Design the lower shell of a small disc filter that cleans the air entering a solvent bottle. It is replaced about twice a year, by hand. Datum: the face where the upper shell lands.

- Filter disc: PTFE, 25 mm across, 0.2 mm thick, limp. It needs support against the airflow, with most of its area open
- Upper shell, clear PP: a ring 25.9 mm outside and 23 mm inside, its outer edge chamfered 0.85 mm at the tip, reaches 1.75 mm below the datum and clamps the disc's rim. The joint is permanent and airtight
- Below: male Luer lock to ISO 80369-7, mating with a female hub on the bottle's valve
- Air at 300 ml/min, passage at least 2 mm
- A 20 N sideways knock, 1.8 mm below the datum
- 20,000 a year plus replacements

A part thrown away twice a year should be cheap, and it must weld to a PP shell, so it is injection moulded in clear medical PP.

The disc lies on a ledge 1.9 mm below the datum. The upper ring reaches 1.75 mm, which leaves 0.15 mm for a 0.2 mm disc and clamps it. Twelve ribs, 0.7 mm wide and 0.6 mm high, carry the disc over a 23 mm opening, and air runs between them to the centre. The wall round the ring is moulded 0.25 mm a side too tight over 1.4 mm, and the ultrasonic weld melts it. The program draws the wall after the weld, without that step; the mould must be cut from the shape that `welded = False` gives, or there is nothing to melt.

The Luer cone is 3.95 mm at its tip and stands 2.1 mm past the lock collar, which has a two-start thread of 5 mm lead. A core forms that thread and unscrews, while the ribs stop the dish from turning with it. The air bore is 2.2 mm at its narrowest. Carried by the cone alone, the knock gives about 84/7.2 = 12 MPa, which PP stands.

The part in build123d (millimetres):

```python
"""Filter outlet. Dish with a male Luer lock, ISO 80369-7; z = 0 is its underside."""

from math import atan, copysign, degrees, radians, tan
from build123d import *

CUT = Mode.SUBTRACT
DRAFT = 1
FINE_DRAFT = 0.6
EDGE = 0.3
ROUND = 0.5
SHEAR = 0.25
SHEAR_H = 1.4
WELD_PLAY = 0.05
MELT_TRAP = 0.85
LUER_TIP = 3.95
LOCK_D, LOCK_CREST, LOCK_LEAD, LOCK_STARTS, LOCK_PROUD = 8, 7, 5, 2, 2.1  # Luer lock, ISO 80369-7
RIDGE_ROOT = 0.9
RIDGE_TIP = 0.4
RIDGE_START = -155
LUER_ANGLE = degrees(atan(0.06 / 2))
FILTER_D = 28.8
DISH_H = 3.6
DISH_DRAFT = 2
LOCK_OUTSIDE = 10
LOCK_H = 6.5
DISC_D, DISC_T, DISC_SQUEEZE, DISC_SEAT, DISC_OPEN = 25, 0.2, 0.05, 25.4, 23  # 25 mm filter disc
FLOOR_T, LEDGE_Z, SUPPORTS, SUPPORT_W, SUPPORT_FROM, CONE_BORE = 1.1, 1.7, 12, 0.7, 3.5, 2.2
RING_D, RING_H = DISC_SEAT + 2 * SHEAR, DISH_H - LEDGE_Z - DISC_T + DISC_SQUEEZE


def lean(length, angle=DRAFT):
    return abs(length) * tan(radians(angle))


def cone(d0, z0, d1, z1, mode=Mode.ADD):
    """A round feature on the axis, d0 across at z0 and d1 across at z1."""
    with BuildSketch(Plane.XZ) as section:
        Polygon((0, z0), (d0 / 2, z0), (d1 / 2, z1), (0, z1), align=None)
    revolve(section.sketch, Axis.Z, mode=mode)


def barrel(d, z0, z1, draft=0, mode=Mode.ADD):
    """A boss or bore that is d across at z0 and narrows toward z1 by its draft."""
    cone(d, z0, d - 2 * lean(z1 - z0, draft), z1, mode)


def circles(part, z):
    """The circular edges at height z, from the axis outward."""
    return part.edges().filter_by(GeomType.CIRCLE).filter_by_position(Axis.Z, z - 0.01, z + 0.01).sort_by(SortBy.RADIUS)


def weld_socket(d, mouth, tip, welded):
    """For a spigot that is d across at the mouth: a guide, then the shear step. As welded, the step's melt fills the chamfer at the spigot's tip."""
    step, trap = (tip + copysign(height, mouth - tip) for height in (SHEAR_H, MELT_TRAP))
    at_step, at_trap = (d - 2 * lean(z - mouth, FINE_DRAFT) for z in (step, trap))
    barrel(d + 2 * WELD_PLAY, mouth, step, FINE_DRAFT, CUT)
    if welded:
        cone(at_step, step, at_trap, trap, CUT)
        cone(at_trap, trap, at_trap - 2 * MELT_TRAP, tip, CUT)
    else:
        barrel(at_step - 2 * SHEAR, step, tip, FINE_DRAFT, CUT)


def lock_ridge():
    """One start of the Luer lock's thread. It runs out in the dish's floor, so that its core can unscrew."""
    crest, root = LOCK_CREST / 2, LOCK_D / 2 + 0.1
    with BuildPart() as ridge:
        with BuildLine() as path:
            Helix(LOCK_LEAD, LOCK_H, LOCK_D / 2)
        with BuildSketch(Plane.XZ):
            Polygon((crest, -RIDGE_TIP / 2), (root, -RIDGE_ROOT / 2), (root, RIDGE_ROOT / 2), (crest, RIDGE_TIP / 2), align=None)
        sweep(path=path.wire(), is_frenet=True)
    return ridge.part


welded = True  # the dish after welding; False gives the shape to mould, with the shear step

tip = -LOCK_H - LOCK_PROUD
with BuildPart() as dish:
    barrel(FILTER_D, DISH_H, 0, DISH_DRAFT)
    barrel(LOCK_OUTSIDE, 0, -LOCK_H, FINE_DRAFT)
    fillet(circles(dish, 0), ROUND)
    barrel(LOCK_D, -LOCK_H, 0, 0, CUT)
    barrel(LUER_TIP, tip, 0, -LUER_ANGLE)
    fillet(circles(dish, 0)[0], EDGE)
    with Locations((0, 0, ROUND - LOCK_H)), PolarLocations(0, LOCK_STARTS, start_angle=RIDGE_START):
        add(lock_ridge())
    weld_socket(RING_D, DISH_H, DISH_H - RING_H, welded)
    barrel(DISC_SEAT, LEDGE_Z + DISC_T, LEDGE_Z, 0, CUT)
    barrel(DISC_OPEN, LEDGE_Z, FLOOR_T, 0, CUT)
    with BuildSketch(Plane.XY.offset(FLOOR_T)):  # ribs under the disc
        with PolarLocations(SUPPORT_FROM, SUPPORTS):
            Rectangle(DISC_D / 2 - SUPPORT_FROM, SUPPORT_W, align=(Align.MIN, Align.CENTER))
    extrude(amount=LEDGE_Z - FLOOR_T)
    barrel(CONE_BORE, tip, FLOOR_T, -FINE_DRAFT, CUT)

result = dish.part
```
